- Joins a robot's elbow joint to its forearm and turns the arm through 90°.
- Datum: centre of the joint's output face; z along the joint's axis, x along the forearm.
- Joint: a spigot of Ø99.96, 12 mm long, enters from below. It has twelve radial M4 threads, 6 mm from the face, at 15° and every 30°, and a Ø4 dowel hole at the same height toward +x.
- An 11.6 mm wide rubber band covers the screw heads, flush with Ø116.
- Forearm: aluminium tube, 70 × 3 mm, starts at x 110 with its axis at z 70, and is welded on.
- Two cable pairs pass through and must not chafe.
- Load: up to 200 N m in any direction.
- Dust and weld spatter.
- 150 a year.

A hollow bend that shrinks from Ø116 to Ø70 is hard to mill and easy to cast. At 150 a year a sand pattern with one core suits it, in A356, which also welds to the forearm tube.

The walls are mostly 5.5 to 6.5 mm, a thickness that sand casting fills safely. At the tube's end the wall is 7 mm and the stress is 200,000 / 19,880 = 10 MPa. The weld has only the tube's 3 mm wall to work through and sees 200,000 / 10,140 = 20 MPa, against a yield of some 80 MPa where welding has softened the metal, so strength is no concern. The smooth bore lets the cables sweep round the bend. At x 118, where the stub's Ø56 steps out to the tube's Ø64, a sharp edge would chafe them, so the stub's inner edge is rounded to 2 mm.

Only the interfaces are machined. The Ø100 socket is 12.5 mm deep, so the spigot never bottoms and the faces meet. Twelve countersunk holes and one for the dowel go through a seat machined down to Ø113, where the band lies. At the other end an 8 mm stub of Ø63.8 enters the tube, centres it and backs the weld.

CAD program (build123d, mm):

```python
"""Elbow."""

import math
from collections import namedtuple
from functools import cache
from types import SimpleNamespace as Sizes
from build123d import *

LARGE = Sizes(
    name="Large", barrel=116, neck=115, blend=3, cap=84, out=68, branch=70, ring=5, ring_bore=96, band=12, band_seat=113,
    socket=100, spigot=12, spigot_bore=85, radial_screw=(4, 12), radial_screws=12, radial_at=6, dowel=(4, 12),
    room=98, cover_rim=101.6, cap_circle=107, cap_screw=(3, 10), window=(72, -12, 38, 14), sleeve=90, window_from=30,
    flange=8, cord=2.5, cord_seat=106, flange_circle=77, flange_screw=(4, 16), flange_screws=16,
    tube=16, tube_end=15, tube_bore=12, nose=20, nose_seal=26, tube_bearing="6702", tube_seat=21, tube_split=17.7,
    reducer=110, reducer_seat=-30, reducer_ring=22, reducer_pilot=76, reducer_circle=102, reducer_screw=(4, 30), reducer_screws=12, spline=63.4, race=88, cam=10,  # size 25
    seal=35, seal_width=4, lip=32, bearing="6805", journal=25, bearing_seat=37, bearing_width=7, ring_split=28.8, front_bearing=-22,
    stator=76, stator_bore=46, stator_from=-11, stator_to=23, winding_room=68, rotor_bore=32, collar=36,
    shoulder=27, shield=9, shield_pilot=2.5, rear_bearing=25.5, spring=1.5, shield_circle=87, shield_screw=(4, 16), shield_flat=40, lead_circle=62, lead_hole=8,
    shaft_bore=17, shaft_end=22, flat=10.2, star=40, star_root=34, clip=1.2, clip_groove=21, clip_lug=4.2, ring_seat=20,
    disc_bore=22.4, disc_thick=0.6, disc_free=1.35, disc_fitted=0.8, clutch=220, lining_bore=26,  # the disc springs' force in N; the clutch slips at 2 N m, 200 at the joint
    motor_ring=40, output_ring=29, pillar_circle=84, board=94, board_hole=22,
    plugs=dict(tube_power=(-26, 0), tube_bus=(17, 0), branch_power=(10, 21), branch_bus=(29, 6), motor=(26, -23), brake=(1, 40), encoders=(-22, 33)),
    motor_lead=4, watts=400, size=25, rated=87, peak=150, grams=dict(stator=620, rotor=170, flexspline=640, spline=560, cam=110),
)
SMALL = Sizes(
    name="Small", barrel=78, neck=77, blend=3, cap=58, out=54, branch=48, ring=4, ring_bore=63, band=9, band_seat=75.4,
    socket=66, spigot=9, spigot_bore=52, radial_screw=(3, 10), radial_screws=6, radial_at=4.5, dowel=(3, 10),
    room=64, cover_rim=66.4, cap_circle=71, cap_screw=(2.5, 8), window=(44, -10, 25, 11), sleeve=59, window_from=21,
    flange=6, cord=2, cord_seat=67, flange_circle=44, flange_screw=(3, 12), flange_screws=8,
    tube=10.6, tube_end=10, tube_bore=8, nose=13, nose_seal=19, tube_bearing="6700", tube_seat=15, tube_split=12,
    reducer=70, reducer_seat=-25, reducer_ring=18, reducer_pilot=50, reducer_circle=64, reducer_screw=(3, 25), reducer_screws=8, spline=35.6, race=54, cam=7,  # size 14
    seal=24, seal_width=3, lip=22.5, bearing="6803", journal=17, bearing_seat=26, bearing_width=5, ring_split=19.9, front_bearing=-19,
    stator=50, stator_bore=30, stator_from=-11, stator_to=11, winding_room=44, rotor_bore=21, collar=24,
    shoulder=15, shield=6, shield_pilot=2, rear_bearing=13.5, spring=1, shield_circle=57, shield_screw=(3, 12), shield_flat=26.5, lead_circle=40, lead_hole=6,
    shaft_bore=11.4, shaft_end=15, flat=6.9, star=28, star_root=22, clip=1, clip_groove=14.3, clip_lug=3.6, ring_seat=13.5,
    disc_bore=15.2, disc_thick=0.35, disc_free=0.8, disc_fitted=0.5, clutch=66, lining_bore=17,  # it slips at 0.39 N m, 39 at the joint
    motor_ring=28, output_ring=20, pillar_circle=55, board=63, board_hole=14,
    plugs=dict(tube_power=(-20.5, 0), tube_bus=(11.5, 0), branch_power=(2, 15.5), branch_bus=(19, 3), motor=(14.5, -14), brake=(2, 26.5), encoders=(-15.5, 18.5)),
    motor_lead=3, watts=100, size=14, rated=10, peak=28, grams=dict(stator=150, rotor=45, flexspline=210, spline=170, cam=30),
)
JOINT_GAP = 1
LEAD_IN = 0.5
PILOT_DEPTH = 2
SOCKET_ROOM = 0.5
SINK = 0.2
SOLENOID = Sizes(length=15, width=10, height=10, ears=16, ear=1.5, pin=5, guide=7, stroke=3, gap=1.5, clear=0.8, screw=(2.5, 6), ohms=72)
STAR_THICK = 1.5
CLUTCH_WASHER = 1.5
LINING = 0.5
PILLAR = 15
SPACER = 5
BOARD = 1.6
BRIDGE = 2
RING_SEAT = 2
FORE_TUBE = 70
TUBE_WALL = 3
WELD_SPIGOT = 8
STUB_ROUND = 2  # on the stub's inner edge, which the cables lie over
ELBOW_END, ELBOW_WALLS = 110, (11, 8.5, 6.5, 6.5, 6.5, 6.5, 7)
ELBOW_ROWS = (((58, 12), (-58, 12)), ((58, 21), (-57, 36)), ((60, 28), (-47, 67)), ((66, 33), (-20, 93)), ((78, 35), (25, 104)), ((94, 35), (70, 105)), ((110, 35), (110, 105)))
CLEARANCE = {2.5: 2.9, 3: 3.4, 4: 4.5, 5: 5.5, 6: 6.6, 8: 9}
DOWN = (0, 0, -1)
ON_FLOOR = (Align.CENTER, Align.CENTER, Align.MIN)
Drilled = namedtuple("Drilled", "at along d depth thread length sink step reamed", defaults=(0, 0, 0, None, False))


def polar(d, angle, z=0):
    return (d / 2 * math.cos(math.radians(angle)), d / 2 * math.sin(math.radians(angle)), z)


def spaced(count):
    return [360 / count * (k + 0.5) for k in range(count)]


def clear(at, along, m, depth, sunk=False, step=None):
    """A screw's clearance hole, countersunk for ISO 10642 or counterbored by step = (diameter, depth)."""
    return Drilled(at, along, CLEARANCE[m], depth, sink=2.24 * m + 2 * SINK if sunk else 0, step=step)


def facing(at, way):
    return Location(Plane(at, z_dir=way))


def outline(corners):
    """A face through (x, y) or (x, y, radius) corners."""
    spots, edges, ends = [Vector(*c[:2]) for c in corners], [], []
    for k, (spot, corner) in enumerate(zip(spots, corners)):
        radius = corner[2] if len(corner) > 2 else 0
        back, ahead = (spots[k - 1] - spot).normalized(), (spots[(k + 1) % len(spots)] - spot).normalized()
        half = math.radians(back.get_angle(ahead)) / 2
        run = radius / math.tan(half) if radius else 0
        ends.append((spot + back * run, spot + (back + ahead).normalized() * (radius / math.sin(half) - radius) if radius else None, spot + ahead * run))
    for k, (start, middle, end) in enumerate(ends):
        if (start - ends[k - 1][2]).length > 1e-6:
            edges.append(Edge.make_line(ends[k - 1][2], start))
        if middle is not None:
            edges.append(Edge.make_three_point_arc(start, middle, end))
    face = Face(Wire(edges))
    return face if face.normal_at().Z > 0 else -face


def chamfered(corners):
    """A turned profile of (r, z) or (r, z, chamfer) corners, as plain points."""
    points = []
    for k, corner in enumerate(corners):
        if len(corner) == 2:
            points.append(corner)
            continue
        for other in (corners[k - 1], corners[(k + 1) % len(corners)]):
            share = corner[2] / math.dist(corner[:2], other[:2])
            points.append((corner[0] + (other[0] - corner[0]) * share, corner[1] + (other[1] - corner[1]) * share))
    return points


def section(corners):
    """The half section of a round piece, to revolve about Z."""
    return Plane.XZ * outline(chamfered(corners))


def drillings(holes):
    """What drills, taps and countersinks take away."""
    tools = []
    for hole in holes:
        r = hole.d / 2
        mouth = [(0, -0.01), (r, -0.01)]
        if hole.thread:
            mouth = [(0, -0.01), (hole.thread / 2, -0.01), (hole.thread / 2, hole.length), (r, hole.length)]
        if hole.sink:
            mouth = [(0, -0.01), (hole.sink / 2 + 0.01, -0.01), (r, hole.sink / 2 - r)]
        if hole.step:
            mouth = [(0, -0.01), (hole.step[0] / 2, -0.01), (hole.step[0] / 2, hole.step[1]), (r, hole.step[1])]
        floor = [(r, hole.depth)] * (mouth[-1][1] < hole.depth) + [(0, hole.depth + 0.6 * r)]
        tools.append(facing(hole.at, hole.along) * Solid.revolve(section(mouth + floor), 360, Axis.Z))
    return tools


def rod(start, end, d):
    way = Vector(end) - Vector(start)
    return Solid.make_cylinder(d / 2, way.length, Plane(start, z_dir=way))


for _s in (LARGE, SMALL):
    _s.top = _s.cap - _s.ring  # the housing's end under the cap
    _s.skirt = JOINT_GAP - _s.out  # its other end
    _s.flange_top = _s.flange - _s.out
    _s.cam_from = _s.flange_top + PILOT_DEPTH
    _s.seal_from = _s.reducer_seat + PILOT_DEPTH
    _s.shield_top = _s.shoulder + _s.shield
    _s.nose_floor = _s.flange_top + 1.5 - _s.seal_width  # of the flange's recess for the inner seal
    _s.nose_from = _s.nose_floor + 0.5  # the rotor shaft's front end
    _s.star_from = _s.shield_top + (SOLENOID.height - STAR_THICK) / 2
    _s.clutch_from = _s.star_from - LINING - CLUTCH_WASHER - 2 * _s.disc_fitted  # on the shaft's shoulder: two disc springs, washer, lined star, washer, circlip
    _s.clip_from = _s.star_from + STAR_THICK + LINING + CLUTCH_WASHER
    _s.ring_from = _s.shield_top + SOLENOID.height  # the shoulder that the motor's encoder ring stands on
    _s.tail = _s.ring_from + RING_SEAT  # the rotor shaft's rear end
    _s.reader = _s.shield_top + PILLAR
    _s.bridge = _s.reader + BOARD
    _s.board_top = _s.bridge + BRIDGE + SPACER + BOARD
    _s.solenoid = _s.star / 2 + SOLENOID.gap  # the solenoid's front face


def radial_way(s, mouth, angle):
    """A point on the band's seat, and the way from there to the socket's axis."""
    return tuple(mouth.from_local_coords(polar(s.band_seat, angle, -s.radial_at))), tuple(mouth.from_local_coords(polar(-2, angle)) - mouth.origin)


def socket_screws(s, mouth):
    """Countersunk screws round a socket whose mouth lies in that plane."""
    return [clear(*radial_way(s, mouth, a), s.radial_screw[0], (s.band_seat - s.socket) / 2 + 0.5, sunk=True) for a in spaced(s.radial_screws)]


def socket_holes(s, mouth):
    """Between the screws, one dowel clocks the spigot."""
    return [*socket_screws(s, mouth), Drilled(*radial_way(s, mouth, 0), s.dowel[0], (s.band_seat - s.socket) / 2 + 0.5, reamed=True)]


def socket_section(s):
    return section([(0, 1), (s.socket / 2 + LEAD_IN, 1), (s.socket / 2 + LEAD_IN, 0), (s.socket / 2, -LEAD_IN), (s.socket / 2, -s.spigot - SOCKET_ROOM), (0, -s.spigot - SOCKET_ROOM)])


FORE_AXIS = LARGE.branch  # from the elbow's mouth to the forearm's axis
LOW_MOUTH = Plane((0, 0, 0), x_dir=(1, 0, 0), z_dir=DOWN)  # the elbow's socket, seen from below


@cache
def elbow_loft(hollow=False):
    circles = []
    for (inner, outer), wall in zip(ELBOW_ROWS, ELBOW_WALLS):
        a, b = Vector(inner[0], 0, inner[1]), Vector(outer[0], 0, outer[1])
        circles.append(Wire.make_circle((a - b).length / 2 - wall * hollow, Plane((a + b) / 2, x_dir=a - b, z_dir=(a - b).cross(Vector(0, 1, 0)))))
    return Solid.make_loft(circles)


s, stub, skin, room = LARGE, FORE_TUBE - 2 * TUBE_WALL - 0.2, elbow_loft(), elbow_loft(True)
with BuildPart() as elbow:
    add(skin)
    Cylinder(s.band_seat / 2, s.band, align=ON_FLOOR)
    add(rod((ELBOW_END, 0, FORE_AXIS), (ELBOW_END + WELD_SPIGOT, 0, FORE_AXIS), stub))
    add(room, mode=Mode.SUBTRACT)
    add(rod((ELBOW_END, 0, FORE_AXIS), (ELBOW_END + WELD_SPIGOT, 0, FORE_AXIS), FORE_TUBE - 2 * ELBOW_WALLS[-1]), mode=Mode.SUBTRACT)
    fillet(elbow.edges().group_by(Axis.X)[-1].sort_by(SortBy.RADIUS)[0], STUB_ROUND)
    revolve(LOW_MOUTH * socket_section(s), Axis.Z, mode=Mode.SUBTRACT)
    add(drillings(socket_holes(s, LOW_MOUTH)), mode=Mode.SUBTRACT)

result = elbow.part
```
